A cable outlet block, 18 x 20 mm, is screwed on a flat metal pad of a motor that is washed down to IP67, and the joint between them needs a seal. Four corner feet hold the block 0.8 mm off the pad; from the centre they begin at 4.9 mm along the 18 mm side and 5.7 mm along the other. The block is hollow: a channel 8.3 mm wide runs from x = -7.75 to 5 mm, and side bays out to y = ±8.45 mm lie within x = ±3.35 mm. Wires pass through the hollow, and an earth screw stands in it. 20,000 are needed a year.

The feet fix the gap at 0.8 mm, so the thickness sets the squeeze: a 1 mm sheet is pressed by a fifth, and the screws can't crush it. NBR stands up to water and machine oil. As the seal is flat, a steel-rule die cuts it from sheet in one stroke.

The outline is a cross that fills the space between the feet, 10.8 mm wide along the channel and 9.2 mm wide across it, and stays 0.3 mm clear of their sides. At their corners 0.18 mm is left, as the cross's inner corners are rounded at 0.6 mm too. If it lay under a foot, the block would stand crooked and lose its squeeze elsewhere. With the feet round it, the gasket also can't wander before the screws are in.

The opening follows the hollow, so no rubber hangs into the way of the wires or the earth screw. That leaves a sealing land of 1.25 mm at its narrowest, and 4 mm at the end where the cable leaves. The outer corners are rounded at 0.6 mm.

The model, in build123d:

```python
"""Power gasket. A cross that lies between the outlet's feet."""

from build123d import *

OUTLET_W = 20
OUTLET_BAR = 10.8
OUTLET_WALL = 1.25
OUTLET_NOSE = 4
HEAD_ROOM = 2.4
GASKET_T = 1
POWER = dict(pad=(-9.7, 32.7, 25.3), length=18, pitch=14, axis=5.3, back=-9, hole=-5.2, sleeve=7.4)


def shape(corners, plane=Plane.XY):
    """A polygon; a third number rounds that corner."""
    with BuildSketch(plane) as sketch:
        Polygon(*[corner[:2] for corner in corners], align=None)
        for radius in {corner[2] for corner in corners if len(corner) == 3}:
            places = [Vector(*corner[:2]) for corner in corners if corner[2:] == (radius,)]
            fillet([vertex for vertex in sketch.vertices() if any((Vector(vertex) - place).length < 1e-4 for place in places)], radius)
    return sketch.sketch


def outlet_room(outlet):
    """Corners of the hollow under an outlet block: a channel to the gland, and side bays where the block has side arms."""
    back, front, half = outlet["back"] + OUTLET_WALL, outlet["length"] / 2 - OUTLET_NOSE, OUTLET_BAR / 2 - OUTLET_WALL
    bay, reach = outlet["pitch"] / 2 - HEAD_ROOM - OUTLET_WALL, OUTLET_W / 2 - OUTLET_WALL - 0.3
    side = [(back, half, 0.6), *([(-bay, half, 0.4), (-bay, reach, 0.6), (bay, reach, 0.6), (bay, half, 0.4)] if back < -bay - 2 else []), (front, half, 0.6)]
    return [(x, -y, r) for x, y, r in side] + side[::-1]


outlet = POWER

end, half, arm, reach = outlet["length"] / 2, OUTLET_BAR / 2, outlet["pitch"] / 2 - HEAD_ROOM, OUTLET_W / 2
side = [(-end, half), (-arm, half), (-arm, reach), (arm, reach), (arm, half), (end, half)]
with BuildPart() as gasket:
    extrude(shape([(x, -y, 0.6) for x, y in side] + [(x, y, 0.6) for x, y in side[::-1]]), GASKET_T)
    extrude(shape(outlet_room(outlet)), GASKET_T, mode=Mode.SUBTRACT)

result = gasket.part
```
